Please design the mounting bracket for the ends of a switch housing. One piece should serve both ends: 40,000 a year.

The shaft axis is 56 mm in front of the mounting panel. The housing's end face is 36 mm deep and 86 mm high, centred on the axis. Two M4 tie rods come through it, 35 mm above and below the axis. Each bracket takes two M6 panel screws, 12.5 mm outside the end face and 25 mm above and below the axis.

At one end a crank's neck, 23.7 mm in diameter, turns in the bracket. An M6 earth bolt must also fit there, 31 mm behind the axis, and bond to the metal. If the switch jams, the neck presses sideways with 2.4 kN and the switch tips on the panel with 79 N·m; assume one bracket takes it all. Dry indoor use.

A flat end face and a flat panel at right angles call for an L of sheet. It is 2 mm DC01, stamped in a progressive die and zinc plated, which also gives the earth bolt a conducting face.

The web is 84 mm high and carries a 24 mm bearing hole, two 4.3 mm tie holes and a 6.6 mm earth hole. The neck's load gives 2400 / (23.7 × 2) = 51 MPa on the hole. Everything is symmetrical about the axis height, so the same piece turned over fits the other end.

The foot is 20 mm wide with two 7 mm slots open at its edge, which forgive errors in the panel's screw spacing. The inside bend radius equals the sheet, 2 mm. When the switch tips about the foot's edge, the far screw pulls with 79 / 0.067 = 1.2 kN. Bending of the foot beside that slot is the point to test.

The model, in CadQuery:

```python
"""Bracket. As drawn it fits the crank's end; turned over it fits the other.

The shaft axis is x = y = 0; x runs back to the panel, y up, z outward from the housing's end face.
"""

import cadquery as cq

SHEET, SHEET_R = 2, 2  # thickness, inside bend radius
CASE_W = 150
CASE_D = 36
TIE_AT = 35
TIE_HOLE = 4.3
TIES = ((0, TIE_AT), (0, -TIE_AT))
BRACKET_H, BRACKET_BACK, FOOT_W = 84, 56, 20
FIX_W, FIX_H, FIX_SLOT = 175, 50, 7  # four M6 screws
EARTH_AT, EARTH_HOLE = (31, 0), 6.6  # M6 earth bolt at the crank's end; unused at the other
JOURNAL_D = 24

BEND = SHEET_R + SHEET

slots = (
    cq.Workplane("YZ", origin=(BRACKET_BACK, 0, 0))
    .pushPoints([(FIX_H / 2, FOOT_W), (-FIX_H / 2, FOOT_W)])
    .slot2D(CASE_W + 2 * FOOT_W - FIX_W + FIX_SLOT, FIX_SLOT, 90)
    .extrude(-SHEET)
)

result = (
    cq.Workplane("XZ")
    .moveTo(-CASE_D / 2, 0)
    .lineTo(BRACKET_BACK - BEND, 0)
    .tangentArcPoint((BRACKET_BACK, BEND), relative=False)
    .lineTo(BRACKET_BACK, FOOT_W)
    .lineTo(BRACKET_BACK - SHEET, FOOT_W)
    .lineTo(BRACKET_BACK - SHEET, BEND)
    .tangentArcPoint((BRACKET_BACK - BEND, SHEET), relative=False)
    .lineTo(-CASE_D / 2, SHEET)
    .close()
    .extrude(BRACKET_H / 2, both=True)
    .edges("|X and >Z")
    .fillet(5)
    .edges("|Z and <X")
    .fillet(3)
    .copyWorkplane(cq.Workplane("XY", origin=(0, 0, SHEET)))
    .pushPoints([(0, 0)])
    .hole(JOURNAL_D)
    .pushPoints(TIES)
    .hole(TIE_HOLE)
    .pushPoints([EARTH_AT])
    .hole(EARTH_HOLE)
    .cut(slots)
)
```
